A counting pawl for a numbering stamp swings on a 2 mm pin between two lugs and turns four ratchets as they rise past it on the return stroke, with up to 21 N at a tooth. From the pin's axis (in mm, y back and z up along the flap that carries the lugs, whose top leans 10° back from the ratchets' upright path) it meets the notch floors at y 1.7, z −19.2; the ratchets, 13.4 in radius round y 13.0, z −13.4, lie at x 0, 3.9, 7.8 and 11.7, each 1.4 wide beside figures that reach radius 15.5, the lugs' inner faces at x 1.8 and 12.3. Notches are 0.7 deep with one deep one in ten, and each ratchet may move only when all before it stand at their deep notch; a 3 mm spring pushes back with 6.6 N at x 5.1, y −3.2, z −3.0, stops lie at z −1.2 and 3.3 from y −7 to −11.8, and a feeler's second 2 mm pin slides sideways through y −5.8, z −7.6 (20,000 a year).

Four hooked fingers, a tail and two cross bores in a piece this small would take many cuts, so it is metal injection moulded in 42CrMo4, drilled, and hardened against wear at the tips.

Each finger stands 3.6° further out than the one before. At 19.3 mm from the pivot that is 1.2 mm, or 1.1 mm along the ratchet's radius, so in a 0.7 mm notch the next finger still clears its teeth by about 0.4 mm. It engages only when the fingers before it sink into deep notches.

The fingers are 1 mm wide and narrow toward the tip, which ends in a flat land. The first ratchet lies beyond a lug's inner face, so a boss round the second pin carries that finger below the lug. A 2 mm wide tail meets both stops and limits the swing to 11° in and 8.5° out. A tapered pocket seats the spring. Both bores are 2.1 mm, so the pins slide freely.

The part in OpenSCAD (millimetres):

```openscad
// Pawl, in the axes of the flap that carries its lugs. The pin's axis lies at y 9.23, z -6.29, and the first ratchet at x -10.7.

$fn = 96;

DRAFT = 0.6;
TOP = 74.5;
GUIDE_X = 26;
AXIS_Y = 4.5;
AXIS_Z = 45;
WHEELS = 7;
PITCH = 3.9;
UNITS_X = -11.4;
RATCHET_W = 1.4;
RATCHET_R = 13.4;
NOTCH = 0.7;
PAWL_AT = -17;
PAWL_PIVOT = [-10.5, 15.5];
PAWL_KEY = [-17.5, 9];
DOWEL_D = 2;
HUB_R = 2.2;
KEY_R = 1.8;
PAWL_FINGERS = 4;
FINGER_W = 1;
PAWL_STEP = 3.6;
PAWL_IN = 11;
FLAP_Y = -14;
FLAP_Z = 68.3;
TILT = 10;
// bearings and stops of the pawl
LUG_X = [-9.9, 2.6];
LUG_T = 2.2;
TAIL_X = -0.6;
TAIL_END = 0.3;
SHELF_Z = -7.5;
SPRING_D = 3;
PAWL_SPRING_X = -5.6;
PAWL_SPRING_Z = -9.3;
PAWL_SPRING_Y = [-4, 6];

function polar(r, angle) = [-r * cos(angle), r * sin(angle)];

function turned(point, angle, about = [0, 0]) =
    let (d = point - about, c = cos(angle), s = sin(angle))
    about + [d[0] * c - d[1] * s, d[0] * s + d[1] * c];

RATCHETS = [for (k = [0 : WHEELS - 1]) UNITS_X + RATCHET_W / 2 + k * PITCH];
PAWL_TIP = polar(RATCHET_R - NOTCH, PAWL_AT);

// A point of the frame, in the flap's own y and z.
function in_flap(y, z) = turned([y - FLAP_Y, z - FLAP_Z], TILT);

// The same for a point beside the wheel shaft.
function on_flap(point) = in_flap(point[0] + AXIS_Y, point[1] + AXIS_Z);

function along(point, distance, angle) = point + polar(distance, angle);

// Extrudes a side view, drawn in y and z, from x0 to x1.
module side_view(x0, x1) {
    translate([x0, 0, 0])
        rotate([90, 0, 90])
            linear_extrude(x1 - x0)
                children();
}

// A rib with this side view, which narrows both ways from the mould's parting at y = root.
module rib(corners, x, width, root, taper = DRAFT) {
    reach = 15;
    wide = width / 2;
    narrow = wide - reach * tan(taper);
    intersection() {
        translate([x, root, 0])
            linear_extrude(TOP, center = true)
                polygon([
                    [-wide, 0], [-narrow, -reach], [narrow, -reach],
                    [wide, 0], [narrow, reach], [-narrow, reach]
                ]);
        side_view(-GUIDE_X, GUIDE_X) polygon(corners);
    }
}

HUB = on_flap(PAWL_PIVOT);
KEY = on_flap(PAWL_KEY);
TAIL = [
    HUB,
    turned([HUB[0], SHELF_Z], -PAWL_IN, HUB),
    turned([TAIL_END, SHELF_Z], -PAWL_IN, HUB),
    [TAIL_END, HUB[1] + HUB_R - 0.2],
    [HUB[0], HUB[1] + HUB_R - 0.1]
];

// Side view of a finger that reaches round the ratchet's teeth, so many degrees further out than the tip given. The tip has a flat land.
function finger(tip, out = 0) =
    let (
        end = along(turned(tip, -out, PAWL_PIVOT), 0.06, 45),
        knee = turned([-19.5, 1.5], -out / 2, PAWL_PIVOT),
        bend = turned([-17.1, 2.8], -out / 2, PAWL_PIVOT)
    )
    [for (c = [
        PAWL_KEY - [1.5, 0], knee, along(end, 0.3, 5), end,
        along(end, 0.45, 74), bend, PAWL_KEY + [1.5, 0]
    ]) on_flap(c)];

PAWL_SIDES = [for (k = [0 : PAWL_FINGERS - 1]) finger(PAWL_TIP, k * PAWL_STEP)];
PAWL_X = [RATCHETS[0] - FINGER_W / 2, LUG_X[0] + LUG_T / 2 - 0.05, LUG_X[1] - LUG_T / 2 + 0.05];

// Web of the pawl, from its pivot to the key pin.
module arm() {
    d = KEY - HUB;
    across = [-d[1], d[0]] / norm(d);
    polygon([
        HUB + across * 1.2,
        KEY + across * 1.2,
        KEY + across * (0.1 - KEY_R),
        HUB + across * (0.1 - HUB_R)
    ]);
}

module pawl() {
    side_view(PAWL_X[1], PAWL_X[2]) {
        arm();
        translate(HUB) circle(HUB_R);
    }
    side_view(PAWL_X[0], PAWL_X[2])
        translate(KEY) circle(KEY_R);

    rib(TAIL, TAIL_X, 2, HUB[0]);
    // the narrow tips find their way between the figures
    for (k = [0 : PAWL_FINGERS - 1])
        rib(PAWL_SIDES[k], RATCHETS[k], FINGER_W, KEY[0], 1.2);
}

module spring() {
    depth = 5;
    r = SPRING_D / 2 + 0.1;
    translate([PAWL_SPRING_X, PAWL_SPRING_Y[1], PAWL_SPRING_Z])
        rotate([90, 0, 0])
            cylinder(h = depth, r1 = r, r2 = r + depth * tan(8));
}

module pins() {
    side_view(-GUIDE_X, GUIDE_X)
        for (p = [HUB, KEY])
            translate(p) circle(d = DOWEL_D + 0.1);
}

difference() {
    pawl();
    spring();
    pins();
}
```
